Your part is the iron sheet of a servo motor's stator, stacked 58 mm long. The stack is held by a 77.00 mm aluminium bore that runs some 100 K above room temperature and must not let it turn at 11.3 N m. Epoxy resin, poured round the winding once the stack is in, bonds it to the housing and grips four ribs there, each about 5 x 14 mm at a radius of 31 mm. Inside it runs a ten-pole rotor, 42 mm over its band, at 4000 rpm.

Twelve coils, one to a tooth, are wound in place by a 1.6 mm needle. Each needs about 24 mm² beside its tooth for 68 turns of 0.55 mm wire, plus a 0.25 mm liner. End insulators press 2.04 mm pegs into the stack at radius 34.8 mm, at 0°, 150° and 210° from a tooth's centre line. The sheets are joined by weld seams on the outside. Yearly need: sheets for 12,000 stacks.

At ten poles and 4000 rpm the field alternates at 333 Hz, so the iron must be thin sheet. M400-50A at 0.5 mm gives 116 sheets per stack; 0.35 mm would lose less power but need 166. A progressive die is the only sensible process for over a million pieces.

The outside is 77.1 mm. At nominal sizes the 0.1 mm of shrink outlasts the roughly 0.085 mm by which the hot aluminium outgrows it, but only by 0.015 mm, and a bore to H7 may be 0.03 mm wider. So a hot stack can lose the bore's grip, and the resin must then keep it from turning: 11.3 N m is some 365 N at the four ribs, or about 1.3 N/mm² on the resin, which it bears easily. The 43.2 mm bore leaves 0.6 mm round the rotor.

One closed ring needs no joining of teeth, provided that the needle gets in, so the slot mouth is 2.8 mm. Teeth are 6.5 mm wide and the back iron is 5 mm, since a tooth's flux divides two ways behind it. The 2 mm peg holes and the weld grooves lie on tooth centre lines, where the flux parts.

CAD program (CadQuery, mm):

```python
"""Stator lamination."""

import cadquery as cq
from math import asin, cos, degrees, radians, sin, tan


def polar(r, angle):
    return r * cos(radians(angle)), r * sin(radians(angle))


STATOR_D = 77
TEETH, STATOR_SHEET, STATOR_BORE, SHRINK_FIT = 12, 0.5, 43.2, 0.1
HALF_PITCH = 180 / TEETH
TOOTH_W, SHOE_X, YOKE_R, SLOT_GAP, SLOT_R, SEAM_D = 6.5, 23, 33.5, 2.8, 0.4, 2
PEG_R = 34.8
PEG_HOLE = 2
PEGS = [polar(PEG_R, a) for a in (0, 150, 210)]  # uneven, so that each insulator goes on one way only


def slot_outline():
    """Corners of a slot, from one shoe's tip round to the other's."""
    half, y = radians(HALF_PITCH), TOOTH_W / 2
    corner = polar(YOKE_R, HALF_PITCH - degrees(asin(y / YOKE_R)))
    side = [(SHOE_X, SLOT_GAP / 2), (SHOE_X, SHOE_X * tan(half) - y / cos(half)), corner]
    return [*[(x, -y) for x, y in side], (YOKE_R, 0), *side[::-1]]


def slot_punch():
    """A slot with its mouth, which runs on into the bore."""
    mouth = STATOR_BORE / 2 - 2
    return (
        cq.Workplane("XY")
        .polyline([(mouth, -SLOT_GAP / 2), *slot_outline(), (mouth, SLOT_GAP / 2)])
        .close()
        .extrude(STATOR_SHEET)
        .edges("|Z")
        .filter(lambda e: e.Center().x > mouth + 1 and abs(e.Center().y) > 1)
        .fillet(SLOT_R)
    )


def stator():
    """Twelve teeth, with a groove for a weld seam behind each."""
    slot = slot_punch().val()
    return (
        cq.Workplane("XY")
        .circle((STATOR_D + SHRINK_FIT) / 2)
        .circle(STATOR_BORE / 2)
        .extrude(STATOR_SHEET)
        .polarArray(0, HALF_PITCH, 360, TEETH)
        .eachpoint(lambda loc: slot.moved(loc), combine="cut")
        .polarArray(STATOR_D / 2, 0, 360, TEETH)
        .circle(SEAM_D / 2)
        .cutThruAll()
    )


lamination = stator().pushPoints(PEGS).circle(PEG_HOLE / 2).cutThruAll()

result = lamination
```
